- Sets how far out a mountainboard's wheel stands on its axle.
- Datum: the outer face of the shims on the axle, 18 mm across. The inner ring of the wheel's 6001 bearing starts 13 mm further out.
- Axle: ground journal of 11.98 mm.
- A rotating plate with a 16.4 mm bore surrounds the spacer from 7 to 9 mm. Grease should not pass there, and the plate may settle on the spacer when the wheel is off.
- The spacer must not get lost when staff pull the wheel.
- The wheel nut clamps it with about 7,500 N.
- Damp. 400 a year.

The stack fixes the length at 13 mm, and a 12.1 mm bore slides on the journal. The outside is 16 mm where the plate turns round it, a gap of 0.2 mm that holds back grease.

To keep the spacer in place, its inner 6.5 mm are 18 mm across. That shoulder can't pass the plate's 16.4 mm bore, and ends 0.5 mm short of the plate, so the two don't rub.

The smallest bearing face is at the outer end, between the spacer's 0.4 mm chamfer and the rounded corner of the bearing's inner ring, which takes up to 0.6 mm: 15.2 mm over 13.2 mm, or 45 mm². The nut's 7,500 N gives 168 MPa there, which half-hard brass bar stands, as it yields at about 300 MPa. Brass doesn't rust onto the axle, and it is kind to the plate when that settles on it. The part is turned and reamed from C360 bar, parted off and faced to length.

CAD program (OpenSCAD, mm):

```openscad
// Axle spacer.

$fn = 96;

LEAD_IN = 0.4;
SPACER_D = 16;
SPACER_L = 13;
SPACER_FLANGE_D = 18;
SPACER_FLANGE_T = 6.5;
SPACER_BORE = 12.1;

module spacer_profile() {
    polygon([
        [SPACER_BORE / 2, 0],
        [SPACER_FLANGE_D / 2, 0],
        [SPACER_FLANGE_D / 2, SPACER_FLANGE_T],
        [SPACER_D / 2, SPACER_FLANGE_T],
        [SPACER_D / 2, SPACER_L - LEAD_IN],
        [SPACER_D / 2 - LEAD_IN, SPACER_L],
        [SPACER_BORE / 2, SPACER_L]
    ]);
}

rotate_extrude() spacer_profile();
```
